A hydraulic cylinder's base must follow an arm that moves in two directions. This plate carries the cylinder's pin and rocks about a bolt square to that pin. Datum: the pin's axis.

- The pin is 24.9 mm. The cylinder's fork has a 26 mm gap, 44 mm deep from the pin; behind it the body is up to 86 mm wide.
- The cylinder swings up to 36° to one side about the pin.
- The rocking axis lies 70 mm away, on the side opposite the cylinder. A fixed sleeve, 38 mm across and 76 mm long, is centred on it.
- Two bosses, 38 mm across and 26 mm long, sit at the sleeve's ends with 0.5 mm of play each. They are welded to the plate.
- The cylinder pulls with up to 43 kN.
- It works in grit, with grease at the sleeve only.
- Two per machine, 600 a year.

The fork's gap sets the thickness: 25 mm plate leaves 1 mm of play. S355 is laser-cut to shape, and the pin's hole is then drilled and reamed to 25 mm, since a laser-cut bore would be too rough for a pin that turns.

Round the pin the plate has a 30 mm nose, which stays 14 mm short of the fork's bottom. Between the hole and the nose's end 17.5 mm of steel remains, so tearing out at 43 kN means 43,000 / (2 × 17.5 × 25) = 49 MPa in shear.

From the nose the flanks widen to 129 mm, the length over both bosses. They slope because a square-cornered plate would meet the cylinder's body when it swings by 36°.

The far edge lies 51 mm from the pin, where it touches the bosses for welding. Between them it is cut back by 4 mm over 77 mm, so that the plate rocks clear of the sleeve.

The part in CadQuery (millimetres):

```python
"""Anchor plate. The cylinder's pin is at the origin, the bosses lie on +x; a relief between them clears the sleeve."""

from math import acos, atan2, cos, degrees, hypot, radians, sin
import cadquery as cq

END_PLAY = 0.5
ANCHOR_REACH = 70
ANCHOR_T = 25
ANCHOR_SIDE = 56
ANCHOR_NOSE = 30
SLEEVE_D = 38
SLEEVE_L = 76
BOSS_L = 26
ANCHOR_W = SLEEVE_L + 2 * (BOSS_L + END_PLAY)
PIN_D = 25


def polar(r, angle):
    return r * cos(radians(angle)), r * sin(radians(angle))


def nosed(nose, length, width, end):
    """A lug: a round nose about the origin, straight flanks to x = length, and parallel sides from there to x = end."""
    turn = degrees(atan2(width / 2, length) + acos(nose / hypot(length, width / 2)))
    return (
        cq.Workplane("XY")
        .moveTo(*polar(nose, -turn))
        .lineTo(length, -width / 2)
        .lineTo(end, -width / 2)
        .lineTo(end, width / 2)
        .lineTo(length, width / 2)
        .lineTo(*polar(nose, turn))
        .threePointArc((-nose, 0), polar(nose, -turn))
        .close()
    )


relief = (
    cq.Workplane("XY")
    .box(SLEEVE_D + 8, SLEEVE_L + 2 * END_PLAY, ANCHOR_T)
    .edges("|Z")
    .fillet(3)
    .translate((ANCHOR_REACH, 0, 0))
)

plate = (
    nosed(ANCHOR_NOSE, ANCHOR_REACH - ANCHOR_SIDE, ANCHOR_W, ANCHOR_REACH - SLEEVE_D / 2)
    .extrude(ANCHOR_T / 2, both=True)
    .cut(relief)
    .faces(">Z")
    .workplane(origin=(0, 0, 0))
    .hole(PIN_D)
)

result = plate
```
